- Sets the pitch of a flybar's paddles on a helicopter's rotor head. One sits on each half of the flybar.
- Datum: where the flybar's axis crosses the axis on which it tilts.
- Flybar: 5 mm steel rod. A flat, 2.1 mm from its centre and 6 mm long, lies 45.5 mm out and faces away from the control link. The space for the arm begins 41.5 mm out.
- Control link: an M3 ball whose centre must lie on the tilt axis, 32 mm from the flybar, so that tilting doesn't disturb the pitch. The ball stands 5 mm high.
- A screw head on the tilt axis reaches 19 mm from the flybar.
- The link pushes and pulls with about 2 N at 22.5 Hz.
- The arm turns with the rotor at 1,350 rpm. The ball, its screw and half the link weigh about 5 g.
- 400 a year, for outdoor use.

The ball has to sit on the tilt axis, yet the rod can only be gripped more than 41 mm away from it. So the arm is an L: a leg leaves the flybar, and a foot runs back to the axis.

The leg is 8 mm wide, with a 5 mm bore for the rod. An M4 set screw presses on the flat, which fixes the arm's angle as well as its place.

The foot's outer face is 27 mm from the flybar, which puts the 5 mm high ball at 32 mm. It is 6 mm thick, so its inner face at 21 mm clears the screw head by 2 mm, and the ball's M3 x 14 screw, of which 8.4 mm lies in and under the ball, gets 5.6 mm of thread.

The piece is 9 mm deep in the direction of the link's force. At 2 N the stress is about 1 MPa; the depth keeps the long foot stiff. The rotor's spin loads it more: it throws the 7 g foot outward with 3.4 N and the 5 g at the ball with 3.2 N. These bend the foot across its 6 mm thickness with 0.21 N m, which adds about 4 MPa. The 5 MPa in all is a hundredth of the alloy's yield strength. I mill it from 7075-T6, with 4 mm and 11 mm radii at the bend, and have it anodised, since this alloy pits outdoors when bare.

The part in CadQuery (millimetres):

```python
"""Flybar arm. Set on the flybar, it brings a ball round onto the teeter axis."""

import cadquery as cq

SEESAW_L = 80
FLYBAR_ARM = 27
FLYBAR_D = 5

ARM_IN, ARM_W = SEESAW_L / 2 + 1.5, 8

out = ARM_IN + ARM_W
part = (
    cq.Workplane("XY")
    .polyline([
        (ARM_IN, 9),
        (ARM_IN, -FLYBAR_ARM + 6),
        (-4.5, -FLYBAR_ARM + 6),
        (-4.5, -FLYBAR_ARM),
        (out, -FLYBAR_ARM),
        (out, 9),
    ])
    .close()
    .extrude(4.5, both=True)
    .edges("|Z and (<X or >Y)")
    .fillet(1)
    .edges(cq.selectors.NearestToPointSelector((ARM_IN, -FLYBAR_ARM + 6, 0)))
    .fillet(4)
    .edges(cq.selectors.NearestToPointSelector((out, -FLYBAR_ARM, 0)))
    .fillet(11)
)

flybar_hole = cq.Workplane("YZ", origin=(ARM_IN, 0, 0)).circle(FLYBAR_D / 2).extrude(ARM_W)
screw_hole = cq.Workplane("ZX", origin=(ARM_IN + ARM_W / 2, 0, 0)).circle(4 / 2).extrude(9)
ball_hole = cq.Workplane("ZX", origin=(0, -FLYBAR_ARM, 0)).circle(3 / 2).extrude(6)

result = part.cut(flybar_hole).cut(screw_hole).cut(ball_hole)
```
